- Spreads a jet of carbon dioxide into a flat, level fan that puts out a candle 250 mm ahead. The robot's aim may be off by 25 mm to either side.
- Datum: the end of the supply tube, x ahead along its axis.
- Tube: aluminium, 8 mm outside and 5 mm inside. A groove 3.2 wide and 7 mm in diameter runs round it at x = -4.
- Gas: about 3 g/s for a second at a time, very cold, with some dry-ice snow. Recoil is 1.4 N at most at 20 °C.
- Room: 27 mm ahead of the tube's end, and 24 mm below the axis, where a servo arm swings.
- The fan must stay level, and the part must come off for cleaning.
- One a year.

To cover an aim error of 25 mm each way, the fan should be at least 50 mm wide at the candle. The mouth is 16 by 3 mm inside and 19 by 6 mm outside, 22 mm ahead of the tube. A mouth as wide as the fan does not give that fan: to open from 12 to 58 mm within 16 mm, the passage needs 55° each side, and at a steady height gas follows a wall only to about 10°. The jet breaks away and leaves some 14 mm wide, or clings to one side and misses the candle. Even when it runs straight and spreads to some 100 mm at the candle, it is about as high as it is wide, not a flat fan. So the passage opens evenly from 5.8 mm wide at the tube to 16 mm at the mouth, 13° each side, while its height falls from 5.6 to 3 mm. From the tube's bore to the mouth the area then grows only from 20 to 46 mm², as in a cone of 3.5° each side, so the gas fills it. That aims the fan 120 mm wide at 250 mm.

A passage that changes from round to a wide slot is awkward to machine, but powder printing makes it in one piece without a mould. PA12 is tough enough for short cold shots. The passage's area is nowhere less than that of the tube's 5 mm bore, but its mouth is lower than the bore: fire several shots in a row and check that no snow builds up there.

Behind it, a socket of 8.3 mm takes the last 10 mm of tube, with room for a soft sealant. Under the neck a lug of 8 mm holds a threaded insert at x = -4. Its set screw stands in the tube's groove, so the nozzle cannot be blown off, and tightening it holds the fan level. The lug ends 7.5 mm below the axis, well clear of the servo arm.

The model, in build123d:

```python
"""Nozzle. The tube's end, the brief's datum, is at x = 74 here; z is up."""

from build123d import *

TUBE_D = 8
TUBE_BORE = 5
TUBE_X = (18, 74)
NOZZLE_WALL, NOZZLE_SOCKET = 1.5, TUBE_D + 0.3
NOZZLE_ROWS = [(64, 10.6, 10.4), (76, 11.6, 11), (96, 19, 6)]  # x, width, height
LUG_X, LUG_D, LUG_DROP = 70, 8, 7.5  # under the nozzle's neck
INSERT_D = 4
ON_BASE = (Align.CENTER, Align.CENTER, Align.MIN)
UNDER = (Align.CENTER, Align.CENTER, Align.MAX)
CUT = Mode.SUBTRACT

with BuildPart() as nozzle:
    for x, width, height in NOZZLE_ROWS:
        with BuildSketch(Plane.YZ.offset(x)):
            SlotOverall(width, height)
    loft(ruled=True)
    with Locations((LUG_X, 0, 0)):
        Cylinder(LUG_D / 2, LUG_DROP, align=UNDER)
    # The way flattens as it widens, 13 degrees each side, so its area grows slowly and the gas fills it
    hollow = [(TUBE_X[1], TUBE_BORE + 0.8, TUBE_BORE + 0.6)]
    hollow += [(x, width - 2 * NOZZLE_WALL, height - 2 * NOZZLE_WALL) for x, width, height in NOZZLE_ROWS[-1:]]
    for x, width, height in hollow:
        with BuildSketch(Plane.YZ.offset(x)):
            SlotOverall(width, height)
    loft(mode=CUT)
    with Locations(Plane.YZ.offset(NOZZLE_ROWS[0][0]).reverse()):
        Hole(NOZZLE_SOCKET / 2, TUBE_X[1] - NOZZLE_ROWS[0][0])
    with Locations((LUG_X, 0, -LUG_DROP)):
        Cylinder((INSERT_D - 0.04) / 2, LUG_DROP, align=ON_BASE, mode=CUT)

result = nozzle.part
```
